A square push button on a breaker's front cover needs a surround that guides it, stops it after 10 mm and keeps a leaning board from pressing it. Measured from the button's axis and the cover's front face, the 1.52 mm steel cover has an opening 31.8 mm wide, from 15.9 mm above to 17.5 mm below, and a 3.4 mm hole 21 mm below; the button is 27.2 mm square, its face stands 19.5 mm out and its skirt ends 1 mm behind the cover's face, while its 7.94 mm stem runs on to the rear, carries a 13 mm return spring and has a retaining clip 22 mm behind the cover's face. The hand pushes with 30 N, handles beside it stand 22 mm out, the place is indoors near live gear, and 3,000 are needed a year.

The part is a guide, a stop and a shroud in one, so I mould it in flame-retardant PC-ABS; 3,000 a year carry a tool.

The rim stands 20 mm out, 0.5 mm beyond the button's face. The well's floor lies 11 mm behind the cover, so the skirt lands on it after exactly 10 mm. The well is about 27.9 mm wide at the floor, 0.35 mm clear of the button on each side, and opens outward with the draft. A boss runs back to 22 mm, where the clip rests on it, and guides the stem over 11 mm.

The opening is taller than the body. I use that for a hook at the top, which reaches 1.2 mm behind the cover's edge: push in low, lift, then one M3 screw holds the foot. The 33 mm wide flange hides the opening. The wall thins to about 1 mm at the rim, its thinnest place.

The model, in OpenSCAD:

```openscad
// Bezel.

$fn = 96;

function both(size, middle = 0) = [middle - size, middle + size];

T_COVER = 1.52;
DRAFT = 0.6;
MOULD_RADIUS = 0.5;
CLEAR_3 = 3.4;
BUTTON = 27;
BUTTON_TRAVEL = 10;
BUTTON_STEM = 7.938;
BUTTON_SKIRT = -1;
BEZEL = 31;
BEZEL_OUT = 20;
BEZEL_IN = BUTTON_TRAVEL - BUTTON_SKIRT;
BEZEL_WALL = 1.8;
BEZEL_BOSS = 22;
BEZEL_SCREW = 21;
BEZEL_HOOK = both(8);  // behind the cover
HOOK_RISE = 1.6;
BEZEL_SLOT = [both(2.8, BEZEL / 2), both(3.5)];  // clears the button's gate mark
SHUT_OFF = 4;
eps = 0.01;

// How far a drafted face leans over a length.
function lean(length, angle = DRAFT) = length * tan(angle);

// Profiles are lists of [growth of the outline, height], from the bottom up.
function plain(height, angle = DRAFT) = [[0, 0], [-lean(height, angle), height]];

// A drafted wall, blended into the level face on which it stands.
function blended(height) =
    let (run = MOULD_RADIUS * tan(45 - DRAFT / 2), steps = $fn / 8)
    [
        for (i = [0 : steps])
            let (a = (90 - DRAFT) * i / steps)
            [run - MOULD_RADIUS * sin(a), MOULD_RADIUS * (1 - cos(a))],
        [-lean(height), height]
    ];

// The same wall, rooted in the material below its foot.
function rooted(height) =
    let (wall = blended(height))
    concat([[wall[0][0], -eps]], wall);

// A rectangle between two values of x and two of y, with round corners,
// that grows and shrinks along z as its profile says.
module panel(us, vs, radius, profile) {
    steps = $fn / 4;
    ring = 4 * (steps + 1);
    top = len(profile) - 1;
    centres = [
        [us[1] - radius, vs[1] - radius],
        [us[0] + radius, vs[1] - radius],
        [us[0] + radius, vs[0] + radius],
        [us[1] - radius, vs[0] + radius]
    ];
    points = [
        for (p = profile, k = [0 : 3], i = [0 : steps])
            let (a = 90 * (k + i / steps), r = radius + p[0])
            [centres[k][0] + r * cos(a), centres[k][1] + r * sin(a), p[1]]
    ];
    sides = [
        for (i = [0 : top - 1], j = [0 : ring - 1])
            let (next = (j + 1) % ring, low = i * ring, high = low + ring)
            each [
                [low + j, high + j, high + next],
                [low + j, high + next, low + next]
            ]
    ];
    polyhedron(points, concat(
        [[for (j = [0 : ring - 1]) j]],
        sides,
        [[for (j = [ring - 1 : -1 : 0]) top * ring + j]]
    ), convexity = 4);
}

module window(size, radius, profile) {
    panel(both(size / 2), both(size / 2), radius, profile);
}

// Places a part at a height, pointing down.
module down(z) {
    translate([0, 0, z]) mirror([0, 0, 1]) children();
}

module boss() {
    height = BEZEL_BOSS - BEZEL_IN - BEZEL_WALL;
    radius = (BUTTON_STEM + 4) / 2;
    rotate_extrude()
        polygon(concat(
            [[0, -eps]],
            [for (p = rooted(height)) [radius + p[0], p[1]]],
            [[0, height]]
        ));
}

module well() {
    depth = BEZEL_IN + BEZEL_OUT;
    translate([0, 0, -BEZEL_IN])
        window(BUTTON + 0.9, 0.9 - lean(depth),
               [for (p = blended(depth + eps)) [-p[0], p[1]]]);
}

module stem_hole() {
    radius = (BUTTON_STEM + 0.45) / 2;
    translate([0, 0, -BEZEL_BOSS - eps])
        cylinder(h = BEZEL_BOSS - BEZEL_IN + 2 * eps,
                 r1 = radius - lean(BEZEL_BOSS - BEZEL_IN + eps),
                 r2 = radius + lean(eps));
}

module slot() {
    us = BEZEL_SLOT[0];
    vs = BEZEL_SLOT[1];
    depth = BEZEL_IN + BEZEL_WALL + eps;
    length = us[1] - us[0] + 2 * lean(eps, SHUT_OFF);
    width = vs[1] - vs[0] + 2 * lean(eps, SHUT_OFF);
    narrowing = 2 * lean(depth, SHUT_OFF);
    translate([(us[0] + us[1]) / 2, (vs[0] + vs[1]) / 2, -depth])
        linear_extrude(height = depth,
                       scale = [1 - narrowing / length, 1 - narrowing / width])
            square([length, width], center = true);
}

// z points out of the cover. A hook holds its top behind the cover, the screw its foot.
module bezel() {
    difference() {
        union() {
            panel(both(BEZEL / 2 + 1), [-BEZEL_SCREW - 6.5, BEZEL / 2 + 2.5], 1,
                  plain(BEZEL_WALL, 2));
            translate([0, 0, BEZEL_WALL])
                window(BEZEL, 1.5, rooted(BEZEL_OUT - BEZEL_WALL));
            down(0)
                window(BEZEL, 1.5, rooted(BEZEL_IN + BEZEL_WALL));
            down(-BEZEL_IN - BEZEL_WALL)
                boss();
            down(-T_COVER - 0.3)
                panel(BEZEL_HOOK, [BEZEL / 2 - 1, BEZEL / 2 + HOOK_RISE], 0.5, plain(2));
        }
        well();
        stem_hole();
        slot();
        translate([0, -BEZEL_SCREW, -eps])
            cylinder(h = BEZEL_WALL + 2 * eps, d = CLEAR_3);
    }
}

bezel();
```
